A robot's lower cover is a band with a flat flange at its top. Four of these parts stand on the base plate and carry that flange.

- Base plate: 8 mm thick, with a 5.5 mm hole; an M5 × 16 screw comes from below.
- Flange: 3 mm thick, its underside 219 mm above the plate. The band slides on level, with a 6.4 mm wide slot that must find the part and hold the band sideways. At most 6 mm may stand above the flange's underside.
- Load: a foot that misses the bumper, 200 N straight down on one part.
- Indoors, wiped floors, some damp.
- 400 a year.

This is a column with a thread at one end and a guide at the other, so it is turned from 12 mm bright bar in aluminium 6061-T6, which needs no coating indoors.

The 12 mm diameter leaves 3.5 mm of wall round the M5 thread and gives the post a broad foot on the plate. As a column fixed only at its foot, it would buckle near 3.6 kN, far above 200 N. The thread is 12 mm deep; the screw reaches 8 mm into it.

On top, the bar steps down to a peg of 6 mm, 5 mm long. The shoulder carries the flange, and the peg has 0.2 mm of play on each side in the slot. It stands 2 mm above the flange, so the band can't ride over it. The slot comes from the side, so the peg's round flank guides it in, and the shoulder's 0.5 mm chamfer lifts a flange that comes a little low. The chamfers on the peg's top and the foot only take off the sharp edges.

The part in build123d (millimetres):

```python
"""Skirt post."""

from functools import cache
from build123d import *

CREASE_Z = 308
SHELL = 3
PLATE_Z = 78
PLATE_T = 8
PLATE_TOP = PLATE_Z + PLATE_T
POST_D = 12
POST_THREAD = 12
POST_PEG = (6, 5)
POST_L = CREASE_Z - SHELL - PLATE_TOP
PITCH = {3: 0.5, 4: 0.7, 5: 0.8, 6: 1}
LEAD_IN = 0.5
CUT = Mode.SUBTRACT
UP, DOWN = (Align.CENTER, Align.CENTER, Align.MIN), (Align.CENTER, Align.CENTER, Align.MAX)


def step(d, z0, z1, mode=Mode.ADD):
    """A round step along z."""
    with Locations((0, 0, min(z0, z1))):
        Cylinder(d / 2, abs(z1 - z0), align=UP, mode=mode)


def drilled(places, d, depth):
    with Locations(*places):
        Cylinder(d / 2, depth, align=DOWN, mode=CUT)


def tapped(places, m, depth):
    """Blind threads; the core hole goes three pitches deeper."""
    drilled(places, m, depth)
    drilled(places, m - PITCH[m], depth + 3 * PITCH[m])


def lead_in(part, *rounds, size=LEAD_IN):
    """Chamfers the circular edges given as (diameter, z)."""
    circles = part.edges().filter_by(GeomType.CIRCLE)
    chamfer([e for e in circles for d, z in rounds if abs(2 * e.radius - d) < 1e-3 and abs(e.arc_center.Z - z) < 1e-3 and abs(e.normal().Z) > 0.99], size)


FLIP = Rot(180, 0, 0)


@cache
def make_skirt_post():
    with BuildPart() as post:
        step(POST_D, 0, POST_L)
        step(POST_PEG[0], POST_L, POST_L + POST_PEG[1])
        lead_in(post, (POST_D, 0), (POST_D, POST_L), (POST_PEG[0], POST_L + POST_PEG[1]))
        tapped([FLIP], 5, POST_THREAD)
    return post.part


result = make_skirt_post()
```
